On top of a rover's camera tripod, one plate has to join three bought units. The tripod's head is a 50 mm disc with a 1/4-20 stud, 4.5 mm long, which is the datum. A pan and tilt unit stands on the plate with its axis 10 mm behind the stud; its base is 56 mm wide, runs from 20 mm ahead of the stud to 60 mm behind, and has two 4-40 threads in its underside, 44 mm behind the stud and 20 mm either side. A junction box, 60 × 44 mm, hangs underneath, centred 82 mm behind, with two 4-40 threads in its top, 20 mm either side of centre. The cameras and their unit weigh about 0.7 kg and get jolts of 5 g. Weight this high up is unwelcome. One plate, used outdoors.

Thirty-five newtons of jolt, almost over the stud, hardly loads a plate; the stud sets the thickness. At 6 mm it takes the full 4.5 mm of thread and the stud's end stays clear of the pan unit on top.

The plate is milled from 6061-T6, 76 mm wide. It reaches 106 mm behind the stud, just past the junction box's rear edge at 104 mm, and 48 mm ahead of it.

To save weight high up, two windows 48 mm wide remove about a fifth of the area. Between them a 14 mm bridge stays, because the pan unit's two screws come up through it. The rear window ends ahead of the junction box's screws, which go down from above. All four screw holes are plain 3.3 mm clearance holes, since the threads are in the bought units; only the tripod's hole is tapped.

The part in FreeCAD (millimetres):

```python
"""Camera platform."""

import FreeCAD as App
import Part
from FreeCAD import Vector

HEAVY_D = 6.35  # 1/4-20
LIGHT_CLEAR = 3.3  # 4-40
PLATFORM_T = 6
PAN_SCREWS = [(-20, 44), (20, 44)]
JUNCTION_SCREWS = [(-20, 82), (20, 82)]
PLATFORM_WINDOWS = [(12, 37), (51, 75)]


def both(half):
    return -half, half


def block(x, y, z, radius):
    """A block between limits in x, y and z, its upright edges rounded."""
    box = Part.makeBox(x[1] - x[0], y[1] - y[0], z[1] - z[0], Vector(x[0], y[0], z[0]))
    upright = [e for e in box.Edges if e.BoundBox.ZLength > (z[1] - z[0]) / 2]
    return box.makeFillet(radius, upright)


platform = block(both(38), (-48, 106), (0, PLATFORM_T), 8)
for y in PLATFORM_WINDOWS:
    platform = platform.cut(block(both(24), y, (0, PLATFORM_T), 7))
platform = platform.cut(Part.makeCylinder(HEAVY_D / 2, PLATFORM_T))  # ISO 1222 tripod socket
for x, y in PAN_SCREWS + JUNCTION_SCREWS:
    platform = platform.cut(Part.makeCylinder(LIGHT_CLEAR / 2, PLATFORM_T, Vector(x, y, 0)))

result = platform
Part.show(result)
```
